When a robot axis overruns, a striker hits the end of an aluminium tube, which folds and absorbs the energy. This part sits on the tube's end and spreads the blow evenly round its wall.

1. Two tube sizes are in use: 50 mm outside and 36 long, and 48 mm outside and 30 long. Both have a 42 mm bore.
2. The tube stands on an iron lug with an M6 thread on the tube's axis, at least 15 mm deep.
3. On the larger tube the striker is a steel pin of 60 mm diameter lying across the axis, with 125 kN. On the smaller it is a flat iron dog with 77 kN.
4. The striker's first contact may lie up to 10 mm above the tube's end.
5. Tubes are renewed after a crash; this part should survive.
6. Four in each robot, 1,200 a year.

The round pin is the hard case. It touches along a line about 38 mm long, and 125 kN gives a Hertz pressure of about 2,000 MPa. Mild steel would dent, so the cap is 42CrMo4, turned from bar, hardened and tempered to 38 to 42 HRC. A faint line may remain, which does no harm.

Both tubes have the same bore, so one cap serves both. A spigot of 41.5 mm, 3 long, centres it with 0.5 mm of play, and a head 50 mm across and 10 thick covers either wall.

An M6 screw through the middle holds cap and tube to the lug. Its counterbore, 11 mm wide and 6.5 deep, sets the 6 mm head 0.5 below the face and leaves 6.5 mm of steel under it. The striker therefore meets the cap first. As the tube folds, the head is struck as well, so the screw is renewed with the tube.

The round pin also bends the cap across the tube, and this sets the head's thickness. Half of 125 kN on either side, at a mean lever of 14.6 mm, makes 915 N m. With a head 8 mm thick, the section through the screw hole would have a modulus of about 740 mm³ and bear about 1,240 MPa, which is beyond the steel's yield. At 10 mm, the most that the striker allows, the modulus is about 1,050 mm³ and the stress about 870 MPa. 42CrMo4 tempered tough yields at 750 to 900, which is too little or too close; at 38 to 42 HRC it yields above 1,000.

The model, in OpenSCAD:

```openscad
// Stop cap. z = 0 is the free end of the spigot; the tube's end lies at z = 3, and the struck face is on top.

$fn = 96;
eps = 0.01;

CLEARANCE = 6.6;  // M6, ISO 273 medium
J2_SLEEVE = [50, 4, 36];
STOP_CAP = 10;  // the most that the striker allows; the round pin would bend a head of 8
STOP_CAP_SPIGOT = 3;

chamfer = 0.5;
spigot_r = (J2_SLEEVE[0] - 2 * J2_SLEEVE[1] - 0.5) / 2;
head_r = J2_SLEEVE[0] / 2;

STOP_CAP_TOP = STOP_CAP_SPIGOT + STOP_CAP;
STOP_CAP_SUNK = 6.5;
sunk_d = 11;

module outside() {
    rotate_extrude()
        polygon([
            [0, 0],
            [spigot_r - chamfer, 0],
            [spigot_r, chamfer],
            [spigot_r, STOP_CAP_SPIGOT],
            [head_r - chamfer, STOP_CAP_SPIGOT],
            [head_r, STOP_CAP_SPIGOT + chamfer],
            [head_r, STOP_CAP_TOP - chamfer],
            [head_r - chamfer, STOP_CAP_TOP],
            [0, STOP_CAP_TOP]
        ]);
}

module screw() {
    translate([0, 0, -eps])
        cylinder(d = CLEARANCE, h = STOP_CAP_TOP + 2 * eps);
    translate([0, 0, STOP_CAP_TOP - STOP_CAP_SUNK])
        cylinder(d = sunk_d, h = STOP_CAP_SUNK + eps);
}

difference() {
    outside();
    screw();
}
```
